In an oven's frame, a vacuum vessel stands on two cross beams. This rail carries one end of both beams, on one side of the cabinet.

- It fits between a front and a rear post, 1,118 mm apart face to face; both are 50.8 mm wide.
- From the front post: the beams butt on its inner side at 183 and 513 mm, their tops flush with the rail's top; a post supports it from below at 623 mm; another post stands on it at 764 mm.
- The door's springs push the vessel backward well above the beams. The front beam then lifts with about 1 kN, and the rear one presses down with about 2.8 kN.
- Stiffness matters most. A height difference between the beams shows up 2.3 times as large at the vessel's upper door seal.
- Indoors; 120 needed yearly.

Strength is easy here. The 2.8 kN at 513 mm, between supports at 0 and 623, bends the rail with about 250 N·m, or 30 N/mm². What counts is how little it gives, because any tilt of the beams opens the upper door seal.

So the rail is a 50.8 mm square tube with a 3 mm wall. Its second moment is about 211,000 mm⁴. A flat tube of half the height, 50.8 × 25.4 × 2.5, would have 35,500 and sag six times as much. The square section also matches the width of the posts at both ends, so the welds run along full faces.

It is S235, sawn square to 1,118 mm, with no holes. Beams and posts are welded to it in the frame jig, and it is painted with them.

The part in FreeCAD (millimetres):

```python
"""Deck side rail. A square tube: it keeps the door's springs from rocking the vessel back, off its upper seals.
It runs toward the rear along y, from the front post's face at y = 124.92; its underside is at z = 0."""

import FreeCAD as App
import Part
from FreeCAD import Vector

T = 1.52
TUBE = 50.8
TUBE_FLAT = 25.4
BASE_WALL = 3
DEPTH = 1270
FACE_Y = 98
FRONT_POST_Y, REAR_POST_Y = FACE_Y + T + TUBE_FLAT / 2, DEPTH - T - TUBE_FLAT / 2
BAY_Y0, BAY_Y1 = FRONT_POST_Y + TUBE_FLAT / 2, REAR_POST_Y - TUBE_FLAT / 2


def rounded_bar(size, radius):
    """A square bar along the bay, its long edges rounded."""
    bar = Part.makeBox(size, BAY_Y1 - BAY_Y0, size, Vector(-size / 2, BAY_Y0, (TUBE - size) / 2))
    return bar.makeFillet(radius, [e for e in bar.Edges if e.BoundBox.YLength > 1])


rail = rounded_bar(TUBE, BASE_WALL + 1).cut(rounded_bar(TUBE - 2 * BASE_WALL, 1))

result = rail
Part.show(result)
```
